Design the large gear of the first reduction behind the tug's traction motor. It must turn at a third of the motor's speed, which is 3,000 rpm.

The motor's pinion has 19 teeth, module 1.5, 20° pressure angle, and its axis is 57 mm from yours. Your gear sits on a shaft against a collar, and that collar face is the datum. The pinion's teeth run from 1 mm before the datum to 21 mm beyond it. The shaft seat is 25.03 mm in diameter, for a press fit, and ends at a bearing 27 mm from the datum. An 8 × 7 mm key lies in it from 1.5 to 19.5 mm and sinks 4 mm into the shaft.

The gear passes on up to 34 N m, forward and reverse, in oil. Motor and brake both load it at every start and stop. We build 120 a year.

Three times 19 gives 57 teeth, which also fits the 57 mm centre distance. What remains open is width, body and material.

I make the gear 20 mm wide. The pinion then overlaps it by 1 mm at both ends, the whole key is covered, and 7 mm stays free before the bearing. At 34 N m the tooth force is 34 / 0.04275 = 795 N. The pinion's teeth are the weaker ones, and see about 85 MPa.

The body is a plain disc without a thinned web. It weighs about 0.8 kg, and its even section helps it stay flat in hardening. Rim, bore and one face are turned in one chucking, so the teeth can be hobbed true to the bore. The keyway is broached. The 16MnCr5 is then case-hardened, and the bore is ground to 25 H7. On the 25.03 mm seat that is at least 0.009 mm tight, and this press fit keeps the gear against the collar. Chamfers on the tooth tips protect the hard corners.

The model, in FreeCAD:

```python
"""First wheel."""

import math
import FreeCAD as App
import Part
from FreeCAD import Vector

STAGE_1 = (1.5, 19, 57)  # module, pinion, wheel
BACKLASH = 0.12
WHEEL_1_Z = 44
WHEEL_FACE = 20
KEY_1 = (25, 8, 7, 18, WHEEL_1_Z + 10.5, 4)
ORIGIN = Vector(0, 0, 0)
Z = Vector(0, 0, 1)


def sin(degrees):
    return math.sin(math.radians(degrees))


def cos(degrees):
    return math.cos(math.radians(degrees))


def polar(radius, degrees):
    return Vector(radius * cos(degrees), radius * sin(degrees), 0)


def turned(points):
    """A solid of revolution about Z from (radius, z) points."""
    corners = [Vector(r, 0, z) for r, z in points]
    section = Part.Face(Part.makePolygon(corners + corners[:1]))
    return section.revolve(ORIGIN, Z, 360)


def half_section_of_bore(diameter, low, high, edge=0.5):
    """(radius, z) around half the bore, with a chamfer at both ends."""
    radius = diameter / 2
    return [
        (0, low),
        (radius + edge, low),
        (radius, low + edge),
        (radius, high - edge),
        (radius + edge, high),
        (0, high),
    ]


def block(x, y, z):
    """A box between two values on each axis."""
    return Part.makeBox(x[1] - x[0], y[1] - y[0], z[1] - z[0], Vector(x[0], y[0], z[0]))


def keyway_reach(key):
    return key[0] / 2 - key[5] + key[2] + 0.3


def keyway(key, low, high):
    return block((0, keyway_reach(key)), (-key[1] / 2, key[1] / 2), (low, high))


def gear_outline(module, teeth):
    """A 20 degree involute gear with a tooth on +x."""
    pitch = module * teeth / 2
    base, root, tip = pitch * cos(20), pitch - 1.25 * module, pitch + module

    def involute(radius):
        angle = math.acos(base / radius)
        return math.tan(angle) - angle

    def flank(radius, side, turn=0):
        half = (math.pi * module / 2 - BACKLASH) / (2 * pitch) + involute(pitch) - involute(radius)
        return polar(radius, side * math.degrees(half) + turn)

    def spline(points):
        curve = Part.BSplineCurve()
        curve.interpolate(points)
        return curve.toShape()

    step = 360 / teeth
    radii = [root + (tip - root) * (k / 5) ** 1.5 for k in range(6)]
    tooth = [
        spline([flank(r, -1) for r in radii]),
        Part.Arc(flank(tip, -1), polar(tip, 0), flank(tip, 1)).toShape(),
        spline([flank(r, 1) for r in reversed(radii)]),
        Part.Arc(flank(root, 1), polar(root, step / 2), flank(root, -1, step)).toShape(),
    ]
    return Part.Face(Part.Wire([edge.rotated(ORIGIN, Z, k * step) for k in range(teeth) for edge in tooth]))


def toothed(stage, teeth, low, high):
    """A spur gear from low to high, its tips chamfered at both ends."""
    tip = stage[0] * (teeth + 2) / 2
    outline = gear_outline(stage[0], teeth).translated(Vector(0, 0, low))
    gear = outline.extrude(Vector(0, 0, high - low))
    for z, inward in ((low, 1), (high, -1)):
        ring = turned([(tip - 1.5, z - inward), (tip + 1, z - inward), (tip + 1, z + 1.5 * inward)])
        # The seam of the ring lies in a gap between two teeth
        gear = gear.cut(ring.rotated(ORIGIN, Z, 180 / teeth))
    return gear


stage = STAGE_1
key = KEY_1
face = WHEEL_FACE

bore = turned(half_section_of_bore(key[0], 0, face))
wheel = toothed(stage, stage[2], 0, face)
wheel = wheel.cut(bore).cut(keyway(key, 0, face))

result = wheel.removeSplitter()
Part.show(result)
```
